We need the housing that joins a frameless motor to a strain wave reducer in a robot joint. Datum is the reducer's rear flange face; distances run backward from it.

- Reducer: 89.96 pilot, 8 long, with a 1.5 mm O-ring at its root; four M4 threads on a 100 circle, reached from the rear.
- Shaft seal, 42 outside: 8.5 to 12.5.
- Ball bearing, sealed on both sides, 47 outside: 14 to 21. It floats on a wave washer that sits just ahead of it.
- Stator, 85 outside and 34 long: starts at 23, bonded in.
- End shield: 85 spigot, 2 long, seated at 60.5, with four M4 screws on a 100 circle, turned 30° from the reducer's.

The assembly must pass through a 112 bore. The motor's reaction is about 7 N m at peak, and it runs warm. Grease that gets past the seal must not reach the stator. 3,000 a year.

The housing has to keep bearing, stator and reducer on one axis, warm or cold. I turn it from C45 bar. Aluminium would grow about 0.03 mm more than the bearing ring over 60 K, more than the 0.02 play of the 47.02 seat.

The body is 110 across and 60.5 long, which passes the 112 bore. The bores grow toward the rear, 42, 47.02, 81 and 85.06, so seal, bearing and stator seats can be turned in one chucking. The step from 81 to 85.06 sets the stator's depth, and 0.06 on diameter is left for adhesive. The end shield's spigot uses the same bore.

At the front, a 90 bore takes the pilot and a 93.8 recess the O-ring. The reducer's screws sit at the bottom of long 7.5 counterbores from the rear, with 10 mm under their heads. A 3 mm radial hole opens between seal and bearing, so escaped grease leaves there, ahead of the stator. The outside is blackened.

The part in OpenSCAD (millimetres):

```openscad
// Large motor housing.
//
// z = 0 is the reducer's output face. The datum, its rear flange face, is z = -42, and distances backward from it run toward -z.

$fn = 96;
eps = 0.01;

PILOT_PLAY = 0.04;
GLUE_LINE = 0.06;
PITCH = 0.7;  // M4
CLEARANCE = 4.5;
COUNTERBORE = 7.5;
DRILL_POINT = 140;  // angle of the mill's drills

// The reducer
pilot = 90;
rear = 42;  // depth of the flange's rear
end = 50;  // and of the pilot's end

BEARING_WIDTH = 7;
SEAL_WIDTH = 4;
SHIELD = 6.5;
O_CORD = 1.5;
WAVE_ROOM = 1.5;
SPIGOT = 1.5;

// The drive
housing = 110;
stator = 85;
stack = 34;
bearing = 47;
seal = 42;
bolt_circle = 100;
bolt = 4;
bolt_length = 16;
housing_grip = 10;

wall = -end - 0.5;
front_bearing = wall - SEAL_WIDTH - WAVE_ROOM - BEARING_WIDTH;
stator_top = front_bearing - 2;
stator_end = stator_top - stack;
housing_end = stator_end - 3.5;

edge = 0.3;  // chamfer of the turned corners
weep_hole = 3;


module turned_housing() {
    r_out = housing / 2;
    r_cord = (pilot + 3.8) / 2;
    r_pilot = pilot / 2;
    r_seal = seal / 2;
    r_bearing = (bearing + PILOT_PLAY / 2) / 2;
    r_relief = (stator - 4) / 2;
    r_stator = (stator + GLUE_LINE) / 2;
    cord_end = -rear - 0.8 * O_CORD;
    seal_end = wall - SEAL_WIDTH;

    rotate_extrude($fn = 360)
        polygon([
            // outside, upward
            [r_out - edge, housing_end], [r_out, housing_end + edge],
            [r_out, -rear - edge], [r_out - edge, -rear],
            // O-ring's chamfer and the reducer's pilot
            [r_cord + edge, -rear], [r_cord, -rear - edge],
            [r_cord, cord_end], [r_pilot + edge, cord_end], [r_pilot, cord_end - edge],
            // seal
            [r_pilot, wall], [r_seal + edge, wall], [r_seal, wall - edge],
            [r_seal, seal_end + edge], [r_seal + edge, seal_end],
            // front bearing
            [r_bearing, seal_end],
            [r_bearing, front_bearing + edge], [r_bearing + edge, front_bearing],
            // stator
            [r_relief, front_bearing],
            [r_relief, stator_top + edge], [r_relief + edge, stator_top],
            [r_stator, stator_top],
            [r_stator, housing_end + edge], [r_stator + edge, housing_end]
        ]);
}


module ring(count, diameter, start = 0) {
    for (k = [0 : count - 1])
        rotate(start + 360 * k / count)
            translate([diameter / 2, 0, 0])
                children();
}


// Counterbored from the rear end, drilled through the front face
module housing_screw_hole() {
    seat = -rear - housing_grip;
    translate([0, 0, housing_end - eps])
        cylinder(d = COUNTERBORE, h = seat - housing_end + eps);
    translate([0, 0, seat - 0.5])
        cylinder(d = CLEARANCE, h = housing_grip + 0.5 + eps);
}


module shield_screw_thread() {
    depth = ceil(bolt_length - (SHIELD + SPIGOT) + 1.5 * PITCH);
    drill = 3.3;
    deep = depth + 2 * PITCH;
    point = drill / 2 / tan(DRILL_POINT / 2);
    translate([0, 0, housing_end])
        rotate_extrude()
            polygon([
                [0, -eps], [bolt / 2, -eps], [bolt / 2, depth],
                [drill / 2, depth], [drill / 2, deep], [0, deep + point]
            ]);
}


// Runs from the outside into the front bearing's bore, along its shoulder
module weep_hole_cut() {
    translate([-housing / 2 - eps, 0, front_bearing + BEARING_WIDTH])
        rotate([0, 90, 0])
            rotate(180 / $fn)  // a flat toward the shoulder
                cylinder(d = weep_hole, h = housing / 2 + 1 - bearing / 2 + eps);
}


difference() {
    turned_housing();
    ring(4, bolt_circle, start = 60) housing_screw_hole();
    ring(4, bolt_circle, start = 30) shield_screw_thread();
    weep_hole_cut();
}
```
